Wanted: the backing of a washable mop for a robot vacuum, 60,000 a year. It hangs under a flat water tank at the robot's tail.

Datum: the robot's vertical axis; distances are rearward and to each side.

- The tank's underside is bounded by a 168.5 mm radius and by 143.5 mm to each side.
- A cord 3.6 mm thick is sewn along the front edge. It is pressed up from below into a straight groove, 3.4 mm wide, centred 61.3 mm behind the axis.
- Two fastening tapes, 54 x 9 mm, lie 109 mm back and 104 mm to each side, at 45°.
- Wicks wet the backing 125 mm back and 50 mm to each side.
- A roller, 11 mm across and 8 mm wide, turns 148 mm back on the centre line. Fabric must stay well clear of it.
- The gap to the floor is 3.5 mm, of which a sewn-on pile takes 2 mm.
- The curved edge is bound with tape.

The backing has to carry water from two wicks across the whole width, so it is one piece of microfibre fabric. Its thickness of 1.5 mm is what the pile leaves of the 3.5 mm gap.

The outline follows the tank but stays 4 to 4.5 mm inside it, at a 164.5 mm radius and 139 mm to each side, so the edge does not rub along skirting boards. The front edge is straight, 59.5 mm back, level with the front of the cord.

A wide V is cut from the tail for the roller. Its rounded tip lies about 7.6 mm ahead of the roller, so a loose edge is not drawn in. Both wicks still land on fabric. The outer corners have a 35 mm radius, which binding tape can follow without folds. A steel-rule die cuts the whole outline at once.

The model, in CadQuery:

```python
"""Cloth."""

import cadquery as cq

CLOTH_R = 164.5
CLOTH_HALF = 139
CLOTH_X = -59.5
CLOTH_T = 1.5


def make_cloth():
    strip = (
        cq.Workplane("XY")
        .moveTo(-200, -CLOTH_HALF)
        .rect(CLOTH_X + 200, 2 * CLOTH_HALF, centered=False)
        .extrude(CLOTH_T)
    )
    # clear of the roller
    notch = (
        cq.Workplane("XY")
        .polyline([(-131, 0), (-180, 75), (-180, -75)])
        .close()
        .extrude(CLOTH_T)
        .edges("|Z")
        .edges(">X")
        .fillet(20)
    )
    cloth = cq.Workplane("XY").circle(CLOTH_R).extrude(CLOTH_T).intersect(strip).cut(notch)
    cloth = cloth.edges("|Z").edges("<X").fillet(35)
    return (
        cloth.edges("|Z")
        .filter(lambda e: e.Center().x < -70 and abs(e.Center().y) > 130)
        .fillet(35)
    )


result = make_cloth()
```
